In a 22.2 V drone battery the cells lie across an aluminium case, and bare copper links on both ends of the block face the case's side walls with only 1.1 mm between; each side needs an insulating layer that survives the block being slid in, vibration and a hot cell. Measured from the copper's front edge and from the block's mid-height, the copper reaches 26.6 mm up and down, and 139.8 mm back in the upper half but 135.5 mm in the lower; the cells reach 29.2 mm up and down. In front, the plastic rim of the case's end piece lines the side walls up to 0.3 mm ahead of the copper, in the sheet's plane. A metal heat spreader lies on the wall from 137.8 mm back, between 1 and 20.5 mm below mid-height, and must keep its contact with the case; 400 a year.

A scratch through the case's anodising would make it a conductor, so the copper needs a tough sheet, not a coating. Flame-retardant polycarbonate film, 0.4 mm thick, leaves 0.7 mm of the gap for sliding the block in.

The sheet is as high as the cells, 58.4 mm, which puts 2.6 mm beyond the copper above and below. Its front edge is level with the copper's, as the end piece's plastic rim takes over 0.3 mm ahead of it. The sheet is glued to the links, so that it is not dragged back when the block slides in.

The rear edge is stepped. The upper part runs 142.8 mm back, 3 mm past the copper. The lower part stops at 137.3 mm, which still covers the copper by 1.8 mm and leaves 0.5 mm to the heat spreader. The step lies 3 mm above mid-height, clear of the spreader's top.

The outer corners are rounded to 3 mm so that they do not catch on the way in. One flat outline fits both sides, cut from film with a steel-rule die; a laser would char the edges, and char conducts.

The model, in FreeCAD:

```python
"""Tab guard. A tough insulating sheet between the links and the case, drawn about the battery's middle height, with x toward the rear and the copper's front edge at x = -72.2; it stops short of the heat spreader."""

import math
import FreeCAD as App
import Part
from FreeCAD import Vector

TAIL = 85
HEAT_PAD_T = 0.8
END_T = 2.5
CASE_TO = TAIL - END_T
CELL_D = 21.2
CELL_PITCH = 21.5
CELL_FRONT = -66.5
ROW_H = CELL_PITCH * math.sin(math.radians(60))
LINK_END = 5.7
GUARD_T = 0.4
BLOCK_FROM = CELL_FRONT - LINK_END
FUSE_T = 0.8
FUSE_Y = 68
PLUS_TAB = (FUSE_Y - FUSE_T / 2, 10)
MONITOR_T = 1.6
POST_L = 5.5
MONITOR_Y = CASE_TO - POST_L - MONITOR_T
SPREADER_FLANGE = 9
SPREADER_Y = MONITOR_Y - HEAT_PAD_T


def outline(*corners):
    """A closed outline through (x, y, corner radius)."""
    points = [Vector(x, y, 0) for x, y, radius in corners]
    arcs = []
    for i, (x, y, radius) in enumerate(corners):
        corner = points[i]
        back = (points[i - 1] - corner).normalize()
        ahead = (points[(i + 1) % len(points)] - corner).normalize()
        angle = back.getAngle(ahead) / 2
        reach = radius / math.tan(angle)
        middle = corner + (back + ahead).normalize() * (radius / math.sin(angle) - radius)
        arcs.append((corner + back * reach, middle, corner + ahead * reach))
    edges = []
    for i, arc in enumerate(arcs):
        edges.append(Part.Arc(*arc).toShape())
        edges.append(Part.LineSegment(arc[2], arcs[(i + 1) % len(arcs)][0]).toShape())
    return Part.Face(Part.Wire(edges))


half, short, step = ROW_H + CELL_D / 2, SPREADER_Y - SPREADER_FLANGE - 0.5, 3
guard = outline(
    (BLOCK_FROM, -half, 3),
    (short, -half, 3),
    (short, step, 1),
    (PLUS_TAB[0] + 3, step, 3),
    (PLUS_TAB[0] + 3, half, 3),
    (BLOCK_FROM, half, 3),
).extrude(Vector(0, 0, GUARD_T))

result = guard
Part.show(result)
```
